Back half of a servo motor's body: floating bearing, encoder room and feedback connector, IP65. Millimetres behind the joint face, where the stator housing has a 49 bore and a 47 x 1.2 O-ring seals: 608 bearing from -0.5 to 6.5, carrying 44 N, then 1.5 for a wave spring; encoder, 47 across, seated at 12 on a 14 spigot, with M2.5 screws 19.5 to each side; cover at 37.5, on a 52 x 48 x 1 ring gasket. Seen from the joint face, x to the right and y up from the axis, M3 tie screws reach 5 deep at (14.5, 23.9) and quarter turns, with the cover's M2.5 in line; a 2 mm dowel stands at (14.5, -23.9). An M3 earth lug sits 18 out at -50 degrees, and a 4.5 grommet 18.3 above the axis. The connector's flange lies 34.3 above the axis, on a gasket 1 thick, centred at 22, with M2.5 screws on a 20.62 square; its back is 16.9 across. We need 3,000 a year.

Rooms on both sides of a wall, bosses and a pad on top would mean milling most of a block away. At 3,000 a year I die-cast it in A380, with one slide for the pad. The outside drafts 0.5 degrees, the room in front of the bearing wall 3.

The wall is 4 mm thick, and the bearing stands in a 29 mm hub in front of it, with 3.4 mm of metal round the ring, drafted down to 3.05 at the front. Spigot, bearing seat and the encoder's 14 mm bore are turned in one chucking, so that the encoder runs true to the shaft.

The gasket's seat is 0.8 deep for 1 mm of rubber: the cover lands on metal and the squeeze is always 20%. Four feet on the pad do the same for the connector. All screw holes from outside are blind. The earth lug gets a milled, bare spot face on a boss. Two shallow slots at the rear edge take a screwdriver to lift the cover. In the middle of their sides they would break 0.3 mm into the gasket's seat, where the blade can cut the rubber. So each sits 10 mm along its edge, away from the cover screw beside it; that leaves 0.7 mm of rim.

The model, in CadQuery:

```python
"""Rear housing.

z = 0 at the joint face (the seam) and z runs toward the shaft end, so the brief's depths are negative z; x is to the right, seen from that face, and y up.
SEAM, BODY_LENGTH, REAR_BEARING_AT, WALL_AT, RING_AT and FEEDBACK_AT count back from the motor's front mounting face.
"""

import math
import cadquery as cq

BODY, BODY_LENGTH, SEAM = 55, 110, 69.5
RELIEF, RELIEF_R, EDGE_R = 9.5, 5, 0.8
GROOVES, GROOVE_W = (10.9, 14.1), 0.8  # in the stator housing's faces; here they only set the pad's width
COVER_T, PRY_LONG, PRY_W, PRY_DEEP, PRY_AT = 3, 7, 2, 0.8, 26.8
PRY_ASIDE = 10  # from the middle of the side, where the slots would break into the gasket's seat
GASKET_FITTED = 0.8
GASKET_SEAT_D = 52.2
REAR_LENGTH = BODY_LENGTH - SEAM - COVER_T
PAD_DRAFT = 1.5
REAR_DRAFT = 0.5
CORE_DRAFT = 3
TOP_RISE = 0.8  # the slide that forms the rear housing's pad cuts its top off level
LEAD_IN = 0.4
TIE_AT = (14.5, 23.9)
TIE_THREAD, TIE_DRILL = 6.5, 8.5
DOWEL_D = 2
DOWEL_DEEP = 3.8
DOWEL_AT = (TIE_AT[0], -TIE_AT[1])
COVER_THREAD = 7.5
COVER_DRILL = 9.5
PAD_SCREW, PAD_THREAD, PAD_DRILL = 2.5, 6, 7  # blind; the screws go in 4.5
TAP_DRILL = {2: 1.6, 2.5: 2.05, 3: 2.5}
REAR_BORE = 49
SPIGOT_PLAY = 0.03
REAR_SPIGOT = 3.5
LEAD_RELIEF = 1.2
O_GROOVE_W = 1.6
O_GROOVE_DEEP = 0.95
O_FROM_FACE = 1.6
REAR_BEARING, REAR_BEARING_AT, WAVE_ROOM = (8, 22, 7), 69, 1.5  # 608
WALL_T, WALL_BORE, REAR_HUB_D, JOINT_ROOM_D, ENCODER_ROOM_D = 4, 14, 29, 45, 48
GROMMET_R, GROMMET_HOLE = 18.3, 4.5
BOSS_W, BOSS_H, SPOT_FACE, SPOT_FACE_DEEP = 7, 3, (10, 6), 0.4
EARTH_R = 18
EARTH_ANGLE = -50
WALL_AT = REAR_BEARING_AT + REAR_BEARING[2] + WAVE_ROOM
RING_AT = WALL_AT + WALL_T
CLAMP_R = 19.5
PAD_SCREWS = 20.62
FEEDBACK_AT = 91.5
PAD_LONG, PAD_H, PAD_R, PAD_EDGE = 27, 6, 1.6, 0.3
HARNESS_BORE = 18
PAD_FOOT_D = 5
PAD_W = 2 * GROOVES[1] - GROOVE_W


def polar(r, angle):
    return (r * math.cos(math.radians(angle)), r * math.sin(math.radians(angle)))


def circle_of(r, count, start=0):
    return [polar(r, start + 360 * k / count) for k in range(count)]


TIE_PLACES = circle_of(math.hypot(*TIE_AT), 4, math.degrees(math.atan2(TIE_AT[1], TIE_AT[0])))
PAD_PLACES = [(x * PAD_SCREWS / 2, y * PAD_SCREWS / 2) for x, y in ((1, 1), (-1, 1), (-1, -1), (1, -1))]
CLAMP_PLACES = circle_of(CLAMP_R, 2)


def body_section():
    """The square with four relieved corners that runs the length of the body."""
    return (
        cq.Sketch()
        .push([(0, TOP_RISE / 2)])
        .rect(BODY, BODY + TOP_RISE)
        .reset()
        .rarray(BODY, BODY, 2, 2)
        .rect(2 * RELIEF, 2 * RELIEF, mode="s")
        .reset()
        .vertices(">X or <X or <Y")
        .fillet(EDGE_R)
        .reset()
        .vertices(cq.selectors.BoxSelector((-19, -19, -1), (19, 19, 1)))
        .fillet(RELIEF_R)
        .reset()
    )


def turned(points):
    """The half section through (radius, z) points, revolved about z."""
    return cq.Workplane("XZ").polyline(points).close().revolve(360, (0, 0, 0), (0, 1, 0))


def blind_holes(plane, places, d, depth, thread=0, thread_depth=0):
    """Drilled holes with their 140 degree points, from the plane down; a thread is plain, at its major diameter."""
    mouth = [(thread / 2, 0), (thread / 2, -thread_depth), (d / 2, -thread_depth)] if thread else [(d / 2, 0)]
    hole = turned([(0, 0), *mouth, (d / 2, -depth), (0, -depth - d / 2 * math.tan(math.radians(20)))]).val()
    return cq.Workplane(plane).pushPoints(places).eachpoint(lambda loc: hole.moved(loc), True)


def top_face(rise=0):
    """Upright on the top face, at the middle of the receptacle."""
    return cq.Plane(origin=(0, BODY / 2 + rise, SEAM - FEEDBACK_AT), xDir=(1, 0, 0), normal=(0, 1, 0))


def connector_pad():
    """It is one with its housing. The receptacle is screwed down on its four bare feet, which set the gasket's squeeze and earth the shell."""
    pad = (
        cq.Workplane(top_face())
        .placeSketch(cq.Sketch().rect(PAD_W, PAD_LONG).vertices().fillet(PAD_R).reset())
        .extrude(PAD_H, taper=PAD_DRAFT)
        .faces(">Y")
        .edges()
        .chamfer(PAD_EDGE)
    )
    feet = (
        cq.Workplane(top_face(PAD_H))
        .pushPoints(PAD_PLACES)
        .circle(PAD_FOOT_D / 2)
        .extrude(GASKET_FITTED, taper=2 * PAD_DRAFT)
    )
    return pad.union(feet)


def spigot_outline():
    """(radius, z) along the spigot with its O-ring groove and lead-in, from its root at z = 0."""
    r, root = (REAR_BORE - SPIGOT_PLAY) / 2, REAR_BORE / 2 - O_GROOVE_DEEP
    near, far = O_FROM_FACE - O_GROOVE_W / 2, O_FROM_FACE + O_GROOVE_W / 2
    return [(r, 0), (r, near), (root, near), (root, far), (r, far), (r, REAR_SPIGOT - LEAD_IN), (r - LEAD_IN, REAR_SPIGOT)]


def joint_room():
    """The cored ring in front of the rear bearing wall, with the bosses of the earth screw and the two clamp screws standing in it; z = 0 at the seam."""
    floor, lean = SEAM - WALL_AT, math.tan(math.radians(CORE_DRAFT))
    mouth = REAR_SPIGOT + 1
    room = (
        turned([
            (JOINT_ROOM_D / 2 + lean, mouth), (JOINT_ROOM_D / 2 - (REAR_SPIGOT - floor) * lean, floor),
            (REAR_HUB_D / 2, floor), (REAR_HUB_D / 2 - (mouth - floor) * lean, mouth)])
        .faces("<Z")
        .edges()
        .fillet(0.8)
    )
    for r, start, count in ((EARTH_R, EARTH_ANGLE, 1), (CLAMP_R, 0, 2)):
        bosses = (
            cq.Workplane("XY", origin=(0, 0, floor))
            .polarArray(r, start, 360, count)
            .rect(2 * BOSS_W, BOSS_W)
            .extrude(BOSS_H, taper=CORE_DRAFT)
        )
        room = room.cut(bosses)
    return room


def harness_opening():
    """The cored hole through the rear pad; z = 0 at the seam."""
    return (
        cq.Workplane("XZ", origin=(0, BODY / 2 + PAD_H, SEAM - FEEDBACK_AT))
        .circle(HARNESS_BORE / 2)
        .extrude(2 * PAD_H, taper=CORE_DRAFT)
    )


def rear_shell():
    """The drafted outside of the rear housing as cast, with its pad."""
    above = cq.Workplane("XZ", origin=(0, BODY / 2, 0)).rect(2 * BODY, 2 * BODY).extrude(-BODY)
    return (
        cq.Workplane(cq.Plane(origin=(0, 0, 0), xDir=(-1, 0, 0), normal=(0, 0, -1)))
        .placeSketch(body_section())
        .extrude(REAR_LENGTH, taper=REAR_DRAFT)
        .cut(above)
        .union(connector_pad())
        .cut(harness_opening())
    )


seat, hub, wall, ring = REAR_BEARING[1] / 2, SEAM - REAR_BEARING_AT, SEAM - WALL_AT, SEAM - RING_AT
room, gasket = ENCODER_ROOM_D / 2, GASKET_FITTED - REAR_LENGTH

housing = rear_shell().union(turned([(0, 0), *spigot_outline(), (0, REAR_SPIGOT)])).cut(joint_room())

# clear of the motor's power leads, which come in through the spigot
housing = housing.cut(turned([
    (0, REAR_SPIGOT - LEAD_RELIEF - 1), (JOINT_ROOM_D / 2 - 1, REAR_SPIGOT - LEAD_RELIEF - 1),
    (JOINT_ROOM_D / 2 + LEAD_RELIEF, REAR_SPIGOT), (0, REAR_SPIGOT)]))

housing = housing.cut(turned([
    (0, REAR_SPIGOT), (REAR_HUB_D / 2, REAR_SPIGOT), (REAR_HUB_D / 2, hub), (seat + LEAD_IN, hub), (seat, hub - LEAD_IN), (seat, wall), (WALL_BORE / 2, wall),
    (WALL_BORE / 2, ring + LEAD_IN), (WALL_BORE / 2 + LEAD_IN, ring), (room, ring), (room, gasket),
    (GASKET_SEAT_D / 2, gasket), (GASKET_SEAT_D / 2, -REAR_LENGTH), (0, -REAR_LENGTH)]))

joint_face = cq.Plane.named("XY")
rear_face = cq.Plane(origin=(0, 0, -REAR_LENGTH), xDir=(1, 0, 0), normal=(0, 0, -1))  # its y runs down
housing = (
    housing
    .cut(blind_holes(joint_face, TIE_PLACES, TAP_DRILL[3], TIE_DRILL, 3, TIE_THREAD))
    .cut(blind_holes(joint_face, [DOWEL_AT], DOWEL_D, DOWEL_DEEP))
    .cut(blind_holes(rear_face, [(x, -y) for x, y in TIE_PLACES], TAP_DRILL[2.5], COVER_DRILL, 2.5, COVER_THREAD))
    .cut(blind_holes(top_face(PAD_H + GASKET_FITTED), PAD_PLACES, TAP_DRILL[PAD_SCREW], PAD_DRILL, PAD_SCREW, PAD_THREAD))
)

# bare metal under the earth lug
spot_face = (
    cq.Workplane("XY", origin=(0, 0, wall + BOSS_H - SPOT_FACE_DEEP))
    .pushPoints([polar(EARTH_R, EARTH_ANGLE)])
    .slot2D(*SPOT_FACE, EARTH_ANGLE + 90)
    .extrude(BOSS_H)
)
pry_slots = (
    cq.Workplane("XY", origin=(0, 0, -REAR_LENGTH))
    .pushPoints([(PRY_AT, PRY_ASIDE), (-PRY_AT, -PRY_ASIDE)])
    .slot2D(PRY_LONG, PRY_W, 90)
    .extrude(PRY_DEEP)
)
housing = housing.cut(spot_face).cut(pry_slots)

result = (
    housing
    .copyWorkplane(cq.Workplane("XY", origin=(0, 0, REAR_SPIGOT)))
    .pushPoints([(0, GROMMET_R)])
    .hole(GROMMET_HOLE)
    .pushPoints([polar(EARTH_R, EARTH_ANGLE)])
    .hole(3)
    .pushPoints(CLAMP_PLACES)
    .hole(2.5)
)
```
